- Absorbs the blow when a robot's base overruns its range: 140 J at worst, with about 7 kN as the target force.
- Lies in a closed curved track. Datum: the track's centre of curvature, with angles from the track's middle.
- Track: 83.5 mm mean radius, 23 mm wide and 17 mm high under a steel roof. Its end is a half circle centred at 106 degrees. The roof reaches out to 92 mm radius, which leaves a 3 mm slit along the outer wall; up to 36 degrees it reaches only to 78 mm.
- A sliding steel block, as wide as the track, presses on it; the block's flat face rests at 30 degrees.
- Must spring back and push the block home.
- Struck rarely; dry, indoors.
- One for each direction; the track's two ends are mirror images. 600 a year.

Urethane hardly changes volume, so in a closed track it needs empty room to swell into. The bumper fills the track only at its two heads, a flat one on the block and a round one in the track's end. Between them it is 13 mm wide and leaves 9.7 mm free on the inside of the curve. It lies along the outer wall because a curved strut, pressed at its ends, bows outward.

It is milled from 17 mm urethane plate of 60 Shore D, so this volume needs no mould. Both faces are flat, and it fits either end when turned over. It is skimmed to 16.7 mm, which leaves 0.3 mm of play under the roof: at the track's full 17 mm, a plate slightly over its size would be pinched there, and might not push the block home.

One shortfall remains. At 7 kN, 140 J asks for about 40 mm of squeeze. The bumper covers about 1,870 of the track's 2,750 mm² and is 0.3 mm lower than the track, so it is solid after just under 40 mm, with nothing in reserve. The worst blow ends hard and must be tested. It also forces the urethane up into the slit between roof and outer wall, so the test must show that the roof's edge does not cut it.

CAD program (build123d, mm):

```python
"""J1 stop bumper. The origin is the track's centre of curvature, on its floor; x runs through the bumper's middle, 68.1 degrees from the track's.
The dog is the sliding block."""

import math
from collections import namedtuple
from build123d import *

Bolts = namedtuple("Bolts", "circle count m")
Reducer = namedtuple("Reducer", "size od pilot front flange length bolts ring out spigot pin hollow feed hub")
RED_1 = Reducer(32, 142, 116, 16, 12, 52, Bolts(132, 12, 6), 104, Bolts(88, 8, 6), 60, 5, 36, "hollow", (52, 2.5))
J1_Z = 208  # output face
DECK_Z = J1_Z - RED_1.front - RED_1.flange
TRACK_R = 83.5
TRACK_W = 23
TRACK_Z = DECK_Z - 5
TRACK_TURN = 106
DOG_TURN = 30
DOG_PLAY = 0.3
DOG_CORNER = 2
DOG_H = DECK_Z + RED_1.flange - TRACK_Z - DOG_PLAY
BUMPER_W, BUMPER_H, BUMPER_HEADS = 13, DOG_H, (13, 10)  # its width between its heads, its height, with the dog's play under the roof, and its heads' degrees
X = Vector(1, 0, 0)
Z = Vector(0, 0, 1)
BUMPER_TURN = (TRACK_TURN + math.degrees(DOG_PLAY / TRACK_R) - DOG_TURN) / 2  # half of it, up to the middle of its round end


def arc_slot(r, width, turn):
    """About the origin, so many degrees to either side of x."""
    with BuildSketch() as outline:
        SlotArc(CenterArc((0, 0), r, -turn, 2 * turn), width)
    return outline.sketch


def sector(inner, outer, start, end, corner=0):
    """Part of a ring about the origin, between two angles from x."""
    rays = [X.rotate(Axis.Z, a) for a in (start, (start + end) / 2, end)]
    with BuildSketch() as outline:
        with BuildLine():
            for r in (inner, outer):
                ThreePointArc(*[ray * r for ray in rays])
            for ray in rays[::2]:
                Line(ray * inner, ray * outer)
        make_face()
        if corner:
            fillet(outline.vertices(), corner)
    return outline.sketch


def disc(x, y, r):
    with BuildSketch() as outline:
        with Locations((x, y)):
            Circle(r)
    return outline.sketch


def bumper_outline():
    """It lies along the track's outer wall, and swells inward. Its two heads fill the track: the flat one lies on the dog, the round one in the track's end."""
    half, (flat, far) = TRACK_W / 2 - DOG_PLAY, BUMPER_HEADS
    room = 2 * half - BUMPER_W
    with BuildSketch() as outline:
        add([sector(TRACK_R - half, TRACK_R + half, -BUMPER_TURN, BUMPER_TURN), Rot(0, 0, BUMPER_TURN) * disc(TRACK_R, 0, half)])
        fillet(outline.vertices().sort_by(Axis.Y)[:2], DOG_CORNER)
        add(Rot(0, 0, (flat - far) / 2) * arc_slot(TRACK_R - half, 2 * room, BUMPER_TURN - (flat + far) / 2), mode=Mode.SUBTRACT)
        horns = [X.rotate(Axis.Z, a) * (TRACK_R - half) for a in (flat - BUMPER_TURN, BUMPER_TURN - far)]
        fillet(outline.vertices().filter_by(lambda v: Vector(v).length < TRACK_R - half + 0.1 and any(abs((Vector(v) - p).length - room) < 0.01 for p in horns)), 1)
    return outline.sketch


with BuildPart() as bumper:
    extrude(bumper_outline(), BUMPER_H, dir=Z)

result = bumper.part
```
